- Ties the four propeller cages of a small outdoor drone to its body at blade height; 10,000 a year.
- Datum: body axis, ground at z = 0. Motor axes at (±75, ±75) mm; blades reach 65 mm from them.
- Each lower cage holds it in four channels, 31° and 92.5° either side of the outward diagonal. They are straight, 20 mm long, and span 78.7 to 81.5 mm from the motor axis, with floors at z = 39.0. The upper cage stops it at z = 41.65.
- Four body posts at (±8.5, ±32.4) end at z = 43, with pilots for 2 mm screws driven from below.
- On each diagonal, 32.3 mm from the body axis, a cage leg ends in a springy peg, 2.9 x 1.4 mm. Its 0.5 mm barbs are widest at z = 40.5 and must hold 0.5 N.
- It goes on from below, past a lamp 60.3 mm across.
- Outdoors, -20 to 55 °C.

The frame has to link four cages, stay clear of the blades and pass over the lamp. One flat PA6 moulding does this without joints. Four arcs of 80.4 mm radius follow the cages, and four straight bars tie the points where they meet to a ring round the lamp.

The arcs are 2.0 mm wide and 2.6 mm high, so they drop into the channels and fill the height under the upper cage. All bars are six-sided and widest at mid-height, where the mould parts.

The ring's radius is 32.3 mm, in line with the pegs. Local bosses surround their slots and still pass the lamp by about 0.2 mm. Each slot is 3.2 mm wide up to a ledge at z = 40, then opens by 0.5 mm a side for the barbs. Four more bosses rise to the body posts, and their screw heads sit in recesses from below.

The part in FreeCAD (millimetres):

```python
"""Belt frame. Four arcs round the propellers, tied by four bars to a ring round the lamp."""

import math
import FreeCAD as App
import Part
from FreeCAD import Vector

MOTOR_XY = 75
ARM_REACH = MOTOR_XY * math.sqrt(2)
DIAGONALS = (45, 135, 225, 315)
BAR_W = 2.7
BAR_H = 2.6
BAR_FLAT = 2.0
DRAFT = 1
ROUND_DRAFT = 0.8
CLEAR_D = 2.3
BELT_Z, BELT_R, BELT_W = 40.3, 80.4, 2.0
RING_R, RING_W = 32.3, 2.6
PIPS, PIP_D, PIP_H = (39, 42, 65.5, 69, 92, 95.5), 1.7, 1.3
RING_SCREWS = [(i * 8.5, j * 32.4) for i in (-1, 1) for j in (-1, 1)]
RING_BOSS_D, RING_BOSS_TOP = 6, 43
RING_HEAD_D, RING_HEAD_Z, PEG_BOSS_D = 4.1, 39.9, 4  # the screws go in from below, and all bosses pass over the lamp
PEG_W = 2.9
PEG_T = 1.4
PEG_PLAY = 0.3
PEG_LEDGE_Z = 40
PEG_BARB = 0.5
BELT_LOW, BELT_TOP = BELT_Z - BAR_H / 2, BELT_Z + BAR_H / 2
ORIGIN, UP = Vector(0, 0, 0), Vector(0, 0, 1)


def tan(degrees):
    return math.tan(math.radians(degrees))


def polar(r, degrees, z=0):
    return Vector(r * math.cos(math.radians(degrees)), r * math.sin(math.radians(degrees)), z)


def turned(shape, angles):
    return [shape.rotated(ORIGIN, UP, angle) for angle in angles]


def patch(x0, x1, y0, y1, z):
    corners = [(x0, y0), (x1, y0), (x1, y1), (x0, y1), (x0, y0)]
    return Part.makePolygon([Vector(x, y, z) for x, y in corners])


def pillar(x0, x1, y0, y1, z0, z1, draft):
    """A block that has these sizes at z0 and narrows toward z1 by the draft."""
    lean = abs(z1 - z0) * tan(draft)
    return Part.makeLoft([patch(x0, x1, y0, y1, z0), patch(x0 + lean, x1 - lean, y0 + lean, y1 - lean, z1)], True, True)


def post(x, y, d, z0, z1, draft=ROUND_DRAFT):
    """A round boss or core pin that is d across at z0 and narrows toward z1 by the draft."""
    height = abs(z1 - z0)
    base, heading = Vector(x, y, z0), Vector(0, 0, 1 if z1 > z0 else -1)
    if draft == 0:
        return Part.makeCylinder(d / 2, height, base, heading)
    return Part.makeCone(d / 2, d / 2 - height * tan(draft), height, base, heading)


def bar_section(at, heading, width=BAR_W):
    """The six-sided section of a cage bar, widest at the mould's parting."""
    half, flat = width / 2, (width - BAR_W + BAR_FLAT) / 2
    across = UP.cross(heading)
    side = [(-half, 0), (-flat, -BAR_H / 2), (flat, -BAR_H / 2), (half, 0), (flat, BAR_H / 2), (-flat, BAR_H / 2)]
    points = [at + across * u + UP * v for u, v in side]
    return Part.Face(Part.makePolygon(points + points[:1]))


def straight_bar(a, b):
    heading = b - a
    heading.normalize()
    return bar_section(a, heading).extrude(b - a)


def peg_boss():
    """A slot-shaped boss in the ring, long along the ring."""
    r, half = PEG_BOSS_D / 2, PEG_W / 2
    a, b = Vector(RING_R + r, -half, BELT_LOW), Vector(RING_R + r, half, BELT_LOW)
    c, d = Vector(RING_R - r, half, BELT_LOW), Vector(RING_R - r, -half, BELT_LOW)
    edges = [
        Part.LineSegment(a, b).toShape(),
        Part.Arc(b, Vector(RING_R, half + r, BELT_LOW), c).toShape(),
        Part.LineSegment(c, d).toShape(),
        Part.Arc(d, Vector(RING_R, -half - r, BELT_LOW), a).toShape(),
    ]
    return Part.Face(Part.Wire(edges)).extrude(Vector(0, 0, BAR_H))


def peg_window(z, beyond=0.0):
    """From the ledge in the ring to z: the way for a lower cage's peg, or the wider room for its barbs."""
    deep, wide = (PEG_T + PEG_PLAY) / 2, (PEG_W + PEG_PLAY) / 2 + beyond
    return pillar(RING_R - deep, RING_R + deep, -wide, wide, PEG_LEDGE_Z, z, -DRAFT)


cusp = MOTOR_XY + math.sqrt(BELT_R**2 - MOTOR_XY**2)
half_arc = math.degrees(math.atan2(cusp / math.sqrt(2), cusp / math.sqrt(2) - ARM_REACH))
arc = bar_section(polar(BELT_R, -half_arc, BELT_Z), polar(1, 90 - half_arc), BELT_W).revolve(ORIGIN, UP, 2 * half_arc)

# the ring's seam lies inside a peg boss
start = DIAGONALS[0]
ring = bar_section(polar(RING_R, start, BELT_Z), polar(1, start + 90), RING_W).revolve(ORIGIN, UP, 360)

solids = turned(arc.translated(Vector(ARM_REACH, 0, 0)), DIAGONALS)
spoke = [
    straight_bar(Vector(RING_R, 0, BELT_Z), Vector(cusp, 0, BELT_Z)),
    post(cusp, 0, BAR_W + 0.7, BELT_TOP, BELT_LOW, 0),
]
for r in PIPS:
    spoke.append(post(r, 0, PIP_D, BELT_TOP, BELT_TOP + PIP_H, 15))
for shape in spoke:
    solids += turned(shape, (0, 90, 180, 270))
solids += turned(peg_boss(), DIAGONALS)

cuts = turned(peg_window(BELT_LOW), DIAGONALS) + turned(peg_window(BELT_TOP, PEG_BARB), DIAGONALS)
for x, y in RING_SCREWS:
    solids.append(post(x, y, RING_BOSS_D, BELT_Z, RING_BOSS_TOP, DRAFT))
    # turned so that the cone's seam lies inside the ring
    solids.append(post(x, y, RING_BOSS_D, BELT_Z, BELT_LOW).rotated(Vector(x, y, 0), UP, 0 if x > 0 else 180))
    cuts.append(post(x, y, RING_HEAD_D, BELT_LOW, RING_HEAD_Z))
    cuts.append(Part.makeCylinder(CLEAR_D / 2, RING_BOSS_TOP - RING_HEAD_Z, Vector(x, y, RING_HEAD_Z)))
solids.append(post(0, RING_R, BAR_FLAT + 0.4, BELT_LOW, BELT_LOW - 0.4))  # pad for the gate

belt = ring.multiFuse(solids).removeSplitter()
result = belt.cut(cuts)
Part.show(result)
```
